A clear water tank slides forwards out of a coffee machine. Your part is its visible front, and what the user pulls it by: 30 N, often with wet hands, with three fingers of about 60 mm together.

Coordinates in mm: x from the machine's middle, y rearward, z above the table.

- Neighbouring front wall, above z 115: flush at y −92, edge at x 59.
- Under that wall: the front of a pull-out bin, also at y −92, edge at x 58 to 58.4.
- Below: the base's rim at z 44. Above: a panel's edge at z 218.3.
- Right side: flush with a bow from x 110.7 at y −89 to 114.4 at y −26, where the tank's own side takes over.
- Tank: front face at y −81 at its top (z 217), leaning to y −78 at its foot (z 44). It has 3.2 mm holes at x 70 and 87, z 212. Its side is at x 96 as far back as y −26.

Glossy, like the front wall. Volume: 200,000 a year.

It is moulded in ABS with the polished face in the cavity. The plate is 2.5 mm thick and spans x 59.7 to 110.3 and z 44.4 to 217.7, so it has a gap of 0.4 to 0.7 mm to its fixed neighbours, and of 1.3 to 1.7 mm to the bin.

From its right edge a cheek, also 2.5 mm thick, runs back along the machine's side to y −26. A slot about 60 mm high and 32 mm long is open at the cheek's rear edge. Three fingers enter it from the side and hook behind its front end. The tank's narrow part leaves them 18 mm of depth. Because the slot is open to the rear, the core forms it without a slide.

Two 6.5 mm posts reach back to the tank's holes and take 2.9 mm screws from inside the tank. Those hold only the top, so a lip at z 54 reaches the tank's face lower down and is bonded to it.

The part in CadQuery (millimetres):

```python
"""Tank front."""

from math import radians, tan
import cadquery as cq

WALL, DRAFT = 2.5, 0.55
SMALL_PILOT = 2.3
SMALL_BOSS = 6.5
BASE_Z = 44
BAND_Z = 219
NOSE, FRONT, REAR = -163, -92, 210
NOSE_BOW, SIDE_BOW, HALF_FRONT, HALF_REAR = 15, 9, 108, 111
BACK = FRONT + WALL  # inner face of the front wall
PANEL_OUT = 2.7
PANEL_IN = 5.2
SEAM_X = 59
WALL_HALF = 110.3
TANK_Y = (-81, 167)
TANK_TOP = 217
GRIP_Y, GRIP_Z = (-58, -26), (135, 195)
TANK_SCREWS = [(70, 212), (87, 212)]


def block(a, b, r=0, draft=DRAFT):
    """A box between two corners: full size at the first, drafted toward the second along y."""
    width, rise, depth = (q - p for p, q in zip(a, b))
    height = abs(rise)

    def section(lean):
        sketch = cq.Sketch().rect(width - 2 * lean, depth - 2 * lean)
        return sketch.vertices().fillet(r - lean).reset() if r else sketch

    origin = ((a[0] + b[0]) / 2, a[1], (a[2] + b[2]) / 2)
    top = section(height * tan(radians(draft))).moved(cq.Location(cq.Vector(0, 0, height)))
    return (
        cq.Workplane(cq.Plane(origin, (1, 0, 0), (0, rise, 0)))
        .placeSketch(section(0), top)
        .loft(ruled=True)
    )


def post(at, d, to):
    """A round boss of diameter d at a point, drafted toward the level to along y."""
    rise = to - at[1]
    height = abs(rise)
    cone = cq.Solid.makeCone(
        d / 2, d / 2 - height * tan(radians(DRAFT)), height, cq.Vector(*at), cq.Vector(0, rise, 0)
    )
    return cq.Workplane(obj=cone)


def skin(outer, inner, z0, z1):
    """An upright wall that follows the body's bowed right side between two insets."""
    start = cq.Vector(HALF_FRONT, NOSE + NOSE_BOW, 0)
    end = cq.Vector(HALF_REAR, REAR, 0)
    chord = end - start
    radius = ((chord.Length / 2) ** 2 + SIDE_BOW**2) / (2 * SIDE_BOW)
    inward = cq.Vector(0, 0, 1).cross(chord).normalized()
    centre = (start + end) * 0.5 + inward * (radius - SIDE_BOW)
    return (
        cq.Workplane("XY", origin=(centre.x, centre.y, z0))
        .circle(radius - outer)
        .circle(radius - inner)
        .extrude(z1 - z0)
    )


front = block((SEAM_X + 0.7, BACK, BASE_Z + 0.4), (WALL_HALF, FRONT, TANK_TOP + 0.7), 0.8)
for x, z in TANK_SCREWS:
    front = front.union(post((x, BACK, z), SMALL_BOSS, TANK_Y[0] + 0.1))
    front = front.cut(post((x, TANK_Y[0] + 0.1, z), SMALL_PILOT, BACK))
front = front.union(block((70, BACK, 54), (87, TANK_Y[0] + 2.8, 55.6)))  # bonded to the tank

# 18 deep, from the cheek's outer face to the tank
finger_slot = block((100, GRIP_Y[1] + 10, GRIP_Z[0]), (140, GRIP_Y[0], GRIP_Z[1]), draft=1)

# the cheek that it is pulled by
cheek = (
    skin(PANEL_OUT, PANEL_IN, BASE_Z, BAND_Z)
    .intersect(block((90, BACK, BASE_Z + 0.4), (130, GRIP_Y[1], TANK_TOP + 0.7)))
    .cut(finger_slot)
)

result = front.union(cheek)
```
